A belt countershaft in a robot's head hangs in two 608 bearings (8 × 22 × 7 mm) kept 12 mm apart by a shoulder on the shaft, and needs a housing, 1,500 a year. It mounts on a steel plate 4 mm thick with a 30.3 mm bore and two M4 threads on a 46 mm circle; taking the plate's underside as z 0, the lower bearing starts at z 2, and nothing may hang below z 0. Belts pull the shaft 168 N one way at z −23 and 63 N the other way at z −37, at about 1,000 rpm, and the shaft goes in from above with its bearings already on.

Both belts pull below the bearings, so the lower one carries most: (168 × 47.5 − 63 × 61.7) / 19 = 215 N before belt tension, modest for a 608.

The bearings enter from above, so one straight bore of 21.99 mm takes both. It ends at a lip 2 mm thick with a 19 mm hole, on which the lower outer ring rests. A circlip in a Ø23 groove closes the top, with 2 mm of metal beyond it. Cutting both seats and the groove in one chucking keeps them in line. The bore is 0.01 mm tight on the 22 mm bearings, and pressing them in by the shaft would dent their tracks. So the housing is warmed to 100 °C first, which opens the bore by 0.04 mm, and they drop in.

The outside is Ø30, which centres in the plate's bore and leaves a 4 mm wall round the bearings. A flange Ø54 and 6 mm thick sits on the plate and takes the two M4 screws.

I turn it from 6061 aluminium. It is round throughout, so a casting would only add a tool.

CAD program (CadQuery, mm):

```python
"""Bearing housing."""

import cadquery as cq

CLEAR = {3: 3.4, 4: 4.5, 5: 5.5, 6: 6.6, 8: 9}
MOTOR_3 = {"pilot": 30, "pcd": 46, "screw": 4, "n": 2}  # the plate is made for this motor, and the housing mounts on it in the same way
PLATE = (78, 42, 4)
BEARING_D = 22
BEARING_W = 7
BEARING_GAP = 12
BEARING_SEAT = BEARING_D - 0.01
HOUSING_FLANGE, HOUSING_LIP, CLIP_GROOVE, CLIP_EDGE = (54, 6), (19, 2), (23, 1.1), 2  # the groove takes a DIN 472 circlip

BEARING_Z = (HOUSING_LIP[1], HOUSING_LIP[1] + BEARING_W + BEARING_GAP)
CLIP_Z = BEARING_Z[1] + BEARING_W + 0.1
HOUSING_H = CLIP_Z + CLIP_GROOVE[1] + CLIP_EDGE


def disc(d, z, h):
    """A cylinder of diameter d standing on height z."""
    return cq.Workplane("XY", origin=(0, 0, z)).circle(d / 2).extrude(h)


d, (flange, t), seat = MOTOR_3["pilot"], HOUSING_FLANGE, PLATE[2]

screw_holes = (
    cq.Workplane("XY", origin=(0, 0, seat))
    .polarArray(MOTOR_3["pcd"] / 2, 45, 360, MOTOR_3["n"])
    .circle(CLEAR[MOTOR_3["screw"]] / 2)
    .extrude(t)
)

result = (
    disc(d, 0, HOUSING_H)
    .union(disc(flange, seat, t))
    .cut(disc(HOUSING_LIP[0], 0, HOUSING_H))
    .cut(disc(BEARING_SEAT, BEARING_Z[0], HOUSING_H - BEARING_Z[0]))
    .cut(disc(CLIP_GROOVE[0], CLIP_Z, CLIP_GROOVE[1]))
    .cut(screw_holes)
)
```
